Two side plates hold a circuit breaker's switching mechanism; design the left one. The plate runs between drive links and handle yoke, 12.5 to 14.4 mm from the mid-plane.

Positions from the crossbar's axis, in mm toward the line end, then the front:

- Crossbar, 10 mm thick, entering from behind: 0, 0
- Yoke fork, 5.6 wide, 1.5 thick, rocking under 80 N: 7, 13
- Pins with 3 mm ends: 21, 22 (100 N); −15, 16.5; 28.5, 22.7
- Link pin, 2.95 thick: swings at radius 16 from 14.5, 6.8, where it must stop, to 16, −1
- Reset pin, 4 thick, 27.1 from the yoke's pivot: stops at 45.5° and 73.2° from the line end
- M3 floor screw from behind: 27, −18; 5.6 from the mid-plane
- Supporting ledge: −21 to −5, level −8; cover lug above: −15, 24.1

Dry air, 10,000 operations, 100,000 a year.

One pressing has to locate the yoke, the pins and the stops, so the frame is 1.5 mm S355 sheet from a progressive die, zinc plated. At 100,000 a year the die pays.

Two drawn collars replace separate parts. One stands 1.5 mm out from the plate, 5.5 mm in diameter, and the yoke rocks on 1.3 mm of it at 80/(5.5 × 1.3) = 11 N/mm². The other, in a foot bent inward, makes the M3 thread 2.8 mm long; bare sheet would give only 1.5 mm.

The link pin moves on an arc that bows 0.5 mm from a straight line. A straight slot 4 mm wide would leave the 2.95 mm pin 0.53 mm a side at the ends of its swing but only 0.03 mm in the middle. The crossbar has 0.15 mm of play each way in its notch, so the pin could rub. The slot is therefore 4.5 mm wide, which leaves 0.28 mm in the middle; its front end stops the pin at OPEN. The right plate needs the same slot, since the pin runs through both.

A 10.3 mm notch, open at the rear, lets the crossbar in. Two steps in the front edge stop the reset pin. The heel stands on the ledge, with 0.1 mm below the cover's lug. The pin holes are 3.1 mm.

The part in CadQuery (millimetres):

```python
"""Left frame: x toward the line end, y out from the mid-plane, z toward the front. The crossbar's axis is at x = 61, z = 28."""

from math import acos, atan2, cos, degrees, radians, sin, sqrt
import cadquery as cq

WIDTH = 104.9
FLOOR = 10
SHELF = 20
YOKE_AT, CRADLE_AT, HANGER_AT, BAR_AT = cq.Vector(68, 41), cq.Vector(82, 50), cq.Vector(69, 66.6), cq.Vector(61, 28)
RESET = 10.7
ON = -17
OPEN = 25
LOCKED = -78
UPPER_L = 23
LOWER_L = 17.4
CRANK = 16
STEEL_T = 1.5
FRAME_R = 1.2
PLAY = 0.1
PIN_D = 4
NECK_D = 3
FRAME_Y = 12.7
RESET_PIN = cq.Vector(12.5, 24)
FOOT, FOOT_SCREW, HEEL_TOP = (82, 94), (88, 5.6), 52
STOP_R, STOP_ANGLE = 7.5, 5
BAR_D = 10
LATCH_AT = cq.Vector(46, 44.5)


def turned(angle, x, y=0):
    a = radians(angle)
    return cq.Vector(x * cos(a) - y * sin(a), x * sin(a) + y * cos(a))


def heading(v):
    return degrees(atan2(v.y, v.x))


def corner(v, *radius):
    return (v.x, v.y, *radius)


def meet(a, a_length, b, b_length):
    """Where two links from a and b meet, to the right of the way from a to b."""
    span = b - a
    fold = degrees(acos((a_length**2 + span.Length**2 - b_length**2) / (2 * a_length * span.Length)))
    return a + turned(heading(span) - fold, a_length)


CRANK_AT, KNEE_ON = BAR_AT + turned(OPEN, CRANK), HANGER_AT + turned(LOCKED, UPPER_L)
CRANK_ON = meet(BAR_AT, CRANK, KNEE_ON, LOWER_L)
STOP_AT = CRADLE_AT + turned(STOP_ANGLE, STOP_R)


def outline(corners):
    """A sketch from (x, y) or (x, y, radius) corners."""
    face = cq.Sketch().polygon([c[:2] for c in corners + corners[:1]])
    for x, y, radius in [c for c in corners if len(c) == 3]:
        face = face.vertices(cq.selectors.NearestToPointSelector((x, y, 0))).fillet(radius).reset()
    return face


def elbow(x0, x1, y, z, t, r):
    """The bend from a sheet that lies on z up into a wall whose inside is at y."""
    cy, cz = y - r, z + t + r
    outer, inner = (r + t) / sqrt(2), r / sqrt(2)
    return (
        cq.Workplane("YZ", origin=(x0, 0, 0))
        .moveTo(cy, z)
        .threePointArc((cy + outer, cz - outer), (y + t, cz))
        .lineTo(y, cz)
        .threePointArc((cy + inner, cz - inner), (cy, z + t))
        .close()
        .extrude(x1 - x0)
    )


def yoke_stop(angle, side):
    """The two corners of the frame's edge that the reset pin meets."""
    return [corner(YOKE_AT + turned(heading(RESET_PIN) + angle, RESET_PIN.Length + side * step, side * PIN_D / 2), 0.8) for step in (-2.6, 2.6)]


BAR_NOTCH = BAR_D / 2 + 0.15
FRAME = [(FOOT[1], 60, 3), *yoke_stop(ON, -1), *yoke_stop(RESET, 1), (68, 70, 3), (53, HEEL_TOP, 5), (41.5, HEEL_TOP, 2),
         (41.5, 40, 3), (49.5, 34, 3), (49.5, SHELF, 1), (BAR_AT.x - BAR_NOTCH, SHELF, 1),
         (BAR_AT.x - BAR_NOTCH, BAR_AT.y + BAR_NOTCH, BAR_NOTCH - 0.05), (BAR_AT.x + BAR_NOTCH, BAR_AT.y + BAR_NOTCH, BAR_NOTCH - 0.05),
         (BAR_AT.x + BAR_NOTCH, 15, 1), (FOOT[0], 15, 1)]
FRAME_PINS = (CRADLE_AT, LATCH_AT, STOP_AT)
CRANK_WAY = (CRANK_ON - CRANK_AT).normalized()
SLOT_W = 4.5  # the link pin's arc bows 0.5 from the straight slot
CRANK_SLOT = (CRANK_AT + CRANK_WAY * ((SLOT_W - NECK_D) / 2), CRANK_ON + CRANK_WAY)  # its upper end stops the open crossbar

root = FLOOR + STEEL_T + FRAME_R
wall = (
    cq.Workplane("XZ", origin=(0, FRAME_Y, 0))
    .placeSketch(outline([(FOOT[1], root), *FRAME, (FOOT[0], root)]))
    .extrude(-STEEL_T)
)
foot = (
    cq.Workplane("XY", origin=(0, 0, FLOOR))
    .placeSketch(outline([(FOOT[0], FRAME_Y - FRAME_R), (FOOT[0], 0.5, 1), (FOOT[1], 0.5, 1), (FOOT[1], FRAME_Y - FRAME_R)]))
    .extrude(STEEL_T)
)
# drawn collar, M3
screw = cq.Workplane("XY", origin=(*FOOT_SCREW, FLOOR))
foot = foot.union(screw.circle((3 + STEEL_T) / 2).extrude(STEEL_T + 1.3)).cut(screw.circle(1.5).extrude(STEEL_T + 1.3))

# drawn collar that the yoke rocks on
collar = (
    cq.Workplane("XZ", origin=(0, FRAME_Y + STEEL_T, 0))
    .center(YOKE_AT.x, YOKE_AT.y)
    .circle((PIN_D + STEEL_T) / 2)
    .extrude(-STEEL_T)
)

yoke_hole = cq.Workplane("XZ").center(YOKE_AT.x, YOKE_AT.y).circle(PIN_D / 2).extrude(-WIDTH)
pin_holes = (
    cq.Workplane("XZ")
    .pushPoints([(p.x, p.y) for p in FRAME_PINS])
    .circle((NECK_D + PLAY) / 2)
    .extrude(-WIDTH)
)
slot_middle = (CRANK_SLOT[0] + CRANK_SLOT[1]) * 0.5
crank_slot = (
    cq.Workplane("XZ")
    .center(slot_middle.x, slot_middle.y)
    .slot2D((CRANK_SLOT[1] - CRANK_SLOT[0]).Length + SLOT_W, SLOT_W, heading(CRANK_WAY))
    .extrude(-WIDTH)
)

result = (
    wall.union(elbow(*FOOT, FRAME_Y, FLOOR, STEEL_T, FRAME_R))
    .union(foot)
    .union(collar)
    .cut(yoke_hole)
    .cut(pin_holes)
    .cut(crank_slot)
)
```
